The nose of a small robot car rolls on a steel ball, and this part holds that ball. Heights are from the floor, radii from the ball's vertical axis.

- Main ball: 11 mm, touching the floor, free to roll every way and never to fall out.
- Four 4 mm steel balls bear on it from above, at 90° to each other, with centres at radius 5.45 and height 10.65 mm.
- A lid lies on this part at height 15.2 mm. Its four pads, 4 mm wide, come down 2.55 mm over the small balls between radii 4.9 and 6.6 mm. Ribs on their flanks measure 4.44 mm across.
- Two 2 mm tapping screws come down through the lid, 15 mm apart, on a line midway between the small balls. They reach height 8.8 mm.
- Along that line, sensors stand 10.8 mm from the axis, above height 14.3 mm.
- Load: 0.43 N, running dry on household floors. 20,000 a year.

Dry running against steel suggests acetal, which is slippery and tough. Injection moulding forms the seat and pockets from above.

The seat is a half sphere with 0.2 mm of play round the ball. It is cut off 3 mm above the floor, where its mouth is 10.2 mm wide, so an 11 mm ball stays in. Each small ball sits in a pocket 4.2 mm wide, which also takes the lid's pad and grips its ribs.

The small balls reach out to radius 7.45 mm. In a body 16.2 mm across, a closed wall behind them would be only about 0.5 mm thick. I open a 2.9 mm window there instead, and the ball bears on the window's two edges. Four slides in the mould form these windows.

Ears 6.2 mm wide carry the screws, in 1.6 mm pilots 7.1 mm deep, which leaves 0.7 mm below the tips. The ears end at 10.6 mm, just inside the sensors.

The part in FreeCAD (millimetres):

```python
"""Caster cup."""

from math import cos, radians, sin, tan
import FreeCAD as App
import Part
from FreeCAD import Vector

SIDES = (1, -1)  # left, right
DRAFT = 0.6  # degrees, on all mouldings
SLOPE = tan(radians(DRAFT))
LEAD_IN = 0.3
PILOT_D = 1.6  # for 2 mm tapping screws
BALL_D = 11
SIDE_BALL_ANGLES = (0, 90, 180, 270)
CASTER_EAR_ANGLE = 45
CUP_D, CUP_BOTTOM, CUP_TOP, CUP_ROUND, CUP_DRAFT, BALL_PLAY = 16.2, 3, 15.2, 2, 1.3, 0.2
CASTER_SCREW_PITCH, CASTER_EAR_W, CUP_EAR_BOTTOM = 15, 6.2, 6.5
CASTER_PILOT_L = 7.1
POCKET_W, POCKET_R, POCKET_FLOOR = 4.2, 6.85, 8.3
CUP_WINDOW_W, CUP_WINDOW_Z = 2.9, (9.2, 13.4)

ORIGIN, UP, DOWN = Vector(0, 0, 0), Vector(0, 0, 1), Vector(0, 0, -1)


def polar(r, angle):
    return r * cos(radians(angle)), r * sin(radians(angle))


def slot(r, z):
    x = CASTER_SCREW_PITCH / 2
    return Part.Wire([
        Part.LineSegment(Vector(-x, -r, z), Vector(x, -r, z)).toShape(),
        Part.Arc(Vector(x, -r, z), Vector(x + r, 0, z), Vector(x, r, z)).toShape(),
        Part.LineSegment(Vector(x, r, z), Vector(-x, r, z)).toShape(),
        Part.Arc(Vector(-x, r, z), Vector(-x - r, 0, z), Vector(-x, -r, z)).toShape(),
    ])


def pocket_outline(grow, z):
    x0, x1, y = -grow, POCKET_R + grow, POCKET_W / 2 + grow
    return Part.makePolygon([
        Vector(x0, -y, z), Vector(x1, -y, z), Vector(x1, y, z), Vector(x0, y, z), Vector(x0, -y, z)
    ])


CASTER_EARS = [polar(s * CASTER_SCREW_PITCH / 2, CASTER_EAR_ANGLE) for s in SIDES]

seat, high = BALL_D / 2 + BALL_PLAY, CUP_TOP - CUP_BOTTOM

ear_r = CASTER_EAR_W / 2
ears = Part.makeLoft(
    [slot(ear_r - (CUP_TOP - CUP_EAR_BOTTOM) * SLOPE, CUP_EAR_BOTTOM), slot(ear_r, CUP_TOP)], True, True
)
ears = ears.makeFillet(1, [e for e in ears.Edges if e.CenterOfMass.z < CUP_EAR_BOTTOM + 0.01])
ears = ears.rotated(ORIGIN, UP, CASTER_EAR_ANGLE)

wall = Part.makeCone(CUP_D / 2 - high * tan(radians(CUP_DRAFT)), CUP_D / 2, high, Vector(0, 0, CUP_BOTTOM))
wall = wall.makeFillet(CUP_ROUND, [e for e in wall.Edges if e.CenterOfMass.z < CUP_BOTTOM + 0.01])
cup = ears.fuse(wall).removeSplitter()

# The seat narrows to a mouth that is smaller than the ball
ball_centre = Vector(0, 0, BALL_D / 2)
cup = cup.cut(Part.makeSphere(seat, ball_centre, UP, -90, 0, 360))
cup = cup.cut(Part.makeCone(seat, seat + (CUP_TOP - BALL_D / 2) * SLOPE, CUP_TOP - BALL_D / 2, ball_centre))

pocket = Part.makeLoft(
    [pocket_outline(0, POCKET_FLOOR), pocket_outline((CUP_TOP - POCKET_FLOOR) * SLOPE, CUP_TOP)], True, True
)
window = Part.makeBox(
    CUP_D / 4, CUP_WINDOW_W, CUP_WINDOW_Z[1] - CUP_WINDOW_Z[0],
    Vector(CUP_D / 2 - CUP_D / 8, -CUP_WINDOW_W / 2, CUP_WINDOW_Z[0]),
)
for angle in SIDE_BALL_ANGLES:
    cup = cup.cut(pocket.rotated(ORIGIN, UP, angle))
    cup = cup.cut(window.rotated(ORIGIN, UP, angle))

sink_r = PILOT_D / 2 + LEAD_IN
for x, y in CASTER_EARS:
    top = Vector(x, y, CUP_TOP)
    cup = cup.cut(Part.makeCylinder(PILOT_D / 2, CASTER_PILOT_L, top, DOWN))
    cup = cup.cut(Part.makeCone(sink_r, 0, sink_r, top, DOWN))

result = cup.removeSplitter()
Part.show(result)
```
